This plate closes the top of a welded pedestal and carries a 1,280 kg robot arm.

- Datum: plate centre on the top face, x to the right, y forward.
- Below it, 120 mm square posts stand at x ±395, y ±330, joined by rails of the same tube.
- The arm is held by eight M24 bolts at (±318, ±205) and (±230, ±335). They reach 36 mm below the top face. The last four lie over rails, where no nut can be reached.
- Spacers are welded on top under the arm's foot.
- Tilting moment: 37 kNm in any direction.
- A valve unit hangs on the rear edge by two M6 screws at x −440 and −280, 20 mm below the top face.
- 300 a year, indoors.

With 37 kNm on the bolt pattern, the worst bolt pulls 37 × 0.406 / 0.616 ≈ 24 kN. Nuts can't be reached over the rails, so the plate itself is tapped. At 40 mm thick it takes the whole 36 mm of bolt, one and a half diameters of thread, and the bolt ends stay clear of the rails.

The outline is 910 × 780 mm, flush with the outer faces of the posts, with 10 mm corner radii. It weighs about 220 kg. S235 suits the welds to posts, rails and spacers.

Flame cutting handles 40 mm plate, and no hole is cut at that stage. The M24 and M6 threads are drilled and tapped in a jig after the pedestal is welded, because weld shrinkage would pull a finished pattern out of place. The two M6 holes sit at mid-thickness of the rear edge, 16 mm deep.

The part in FreeCAD (millimetres):

```python
"""Top plate. Its underside lies on z = 0; the datum, on the top face, is at z = 40."""

import math
import FreeCAD as App
import Part
from FreeCAD import Vector

PITCH = {3: 0.5, 4: 0.7, 5: 0.8, 6: 1, 8: 1.25, 10: 1.5, 12: 1.75, 16: 2, 20: 2.5, 24: 3, 27: 2}


def polar(radius, angle, centre=(0, 0)):
    return centre[0] + radius * math.cos(math.radians(angle)), centre[1] + radius * math.sin(math.radians(angle))


def circle(d, count, start=0, centre=(0, 0)):
    """Places on a bolt circle."""
    return [polar(d / 2, start + 360 * k / count, centre) for k in range(count)]


def corners(u, v, centre=(0, 0)):
    return [(centre[0] + a * u, centre[1] + b * v) for a, b in ((1, 1), (-1, 1), (-1, -1), (1, -1))]


TOP_PLATE = (910, 780, 40)
PEDESTAL_HIGH = 800
VALVES_X, VALVES_Z, VALVE_SCREWS = -360, 780, 160  # valve terminal on the top plate's rear edge
FOOT_BOLTS = corners(318, 205) + corners(230, 335)

DRILL_POINT = 0.3  # a 118 degree point's length in diameters


def tapped(d, depth):
    """A tapped hole down from the origin, full size to depth."""
    drill = d - PITCH[d]
    drilled = depth + 2 * PITCH[d]  # depth to the drill's shoulder
    profile = Part.makePolygon([
        Vector(0, 0, 0),
        Vector(d / 2, 0, 0),
        Vector(d / 2, 0, -depth),
        Vector(drill / 2, 0, -depth),
        Vector(drill / 2, 0, -drilled),
        Vector(0, 0, -drilled - DRILL_POINT * drill),
        Vector(0, 0, 0),
    ])
    return Part.Face(profile).revolve(Vector(0, 0, 0), Vector(0, 0, 1), 360)


length, width, thickness = TOP_PLATE
plate = Part.makeBox(length, width, thickness, Vector(-length / 2, -width / 2, 0))
plate = plate.makeFillet(10, [e for e in plate.Edges if abs(e.BoundBox.ZLength - thickness) < 0.01])

# foot bolts
foot_bolt = tapped(24, thickness + 6)
cuts = [foot_bolt.translated(Vector(x, y, thickness)) for x, y in FOOT_BOLTS]

# valve screws, drilled into the edge at -y
valve_screw = tapped(6, 16).rotated(Vector(0, 0, 0), Vector(1, 0, 0), 90)
valves = (VALVES_X, thickness + VALVES_Z - PEDESTAL_HIGH)
cuts += [valve_screw.translated(Vector(x, -width / 2, z)) for x, z in circle(VALVE_SCREWS, 2, centre=valves)]

result = plate.cut(cuts)
Part.show(result)
```
